Four plastic modules of a switch stand side by side, 142 mm in all, and two of these parts clamp them into one unit. Starting from the left face, a spring washer of 4.1 x 7.6 x 0.9 mm lies in a recess 0.4 mm deep; at the right face come a 1.6 mm washer and an M4 nut 3.2 mm high. The holes between narrow to 4.2 mm. The two lines of clamping are 70 mm apart in height, so 8 N m at the switch's handle can add 8,000 / 70 = 114 N to one of them. Assembly is by hand with a screwdriver from the left, and the yearly need is 60,000.

From the spring washer to the outer face of the nut the stack is 0.5 + 142 + 1.6 + 3.2 = 147.3 mm. A 148 mm bolt fills the nut and stands 0.7 mm out.

It is cold headed from C10C wire and zinc-plated. The wire is 3.55 mm thick, the pitch diameter of an M4 thread, so rolling raises the thread to 4 mm with no turning. The thinner shank also passes easily through long holes that narrow to 4.2 mm.

The thread is 14 mm long and starts about 10 mm before the nut, which covers the variation in four stacked modules.

The head is 7 mm across, just inside the spring washer's 7.6 mm, and 3.4 mm high, with a cross recess 2 mm deep for the screwdriver.

The handle's share is small: 114 N / 9.9 mm² = 12 MPa in the shank, on top of the tightening.

The model, in OpenSCAD:

```openscad
// Tie bolt. Z = 0 is the underside of the head, 0.5 mm outside the left face; the shank runs along -Z, to the right.

$fn = 96;

TIE_D = 4;
TIE_WIRE = 3.55;
TIE_L = 148;
TIE_THREAD = 14;
TIE_HEAD = [7, 3.4];  // diameter, height
TIE_CHAMFER = 0.4;
TIE_RECESS = 2;

eps = 0.01;

// Wings and core of an ISO 4757 recess, with straight walls
module cross_recess(d) {
    wing = [[0.3 * d, -d / 8], [0.55 * d, -d / 8], [0.55 * d, d / 8], [0.3 * d, d / 8]];
    polygon([
        for (t = [[1, 0], [0, 1], [-1, 0], [0, -1]], p = wing)
            [t[0] * p[0] - t[1] * p[1], t[1] * p[0] + t[0] * p[1]]
    ]);
}

module bolt() {
    difference() {
        rotate_extrude()
            polygon([
                [0, -TIE_L],
                [TIE_D / 2, -TIE_L],
                [TIE_D / 2, TIE_THREAD - TIE_L],
                [TIE_WIRE / 2, TIE_THREAD - TIE_L],
                [TIE_WIRE / 2, 0],
                [TIE_HEAD[0] / 2, 0],
                [TIE_HEAD[0] / 2, TIE_HEAD[1] - TIE_CHAMFER],
                [TIE_HEAD[0] / 2 - TIE_CHAMFER, TIE_HEAD[1]],
                [0, TIE_HEAD[1]]
            ]);
        translate([0, 0, TIE_HEAD[1] - TIE_RECESS])
            linear_extrude(TIE_RECESS + eps)
                cross_recess(TIE_D);
    }
}

bolt();
```
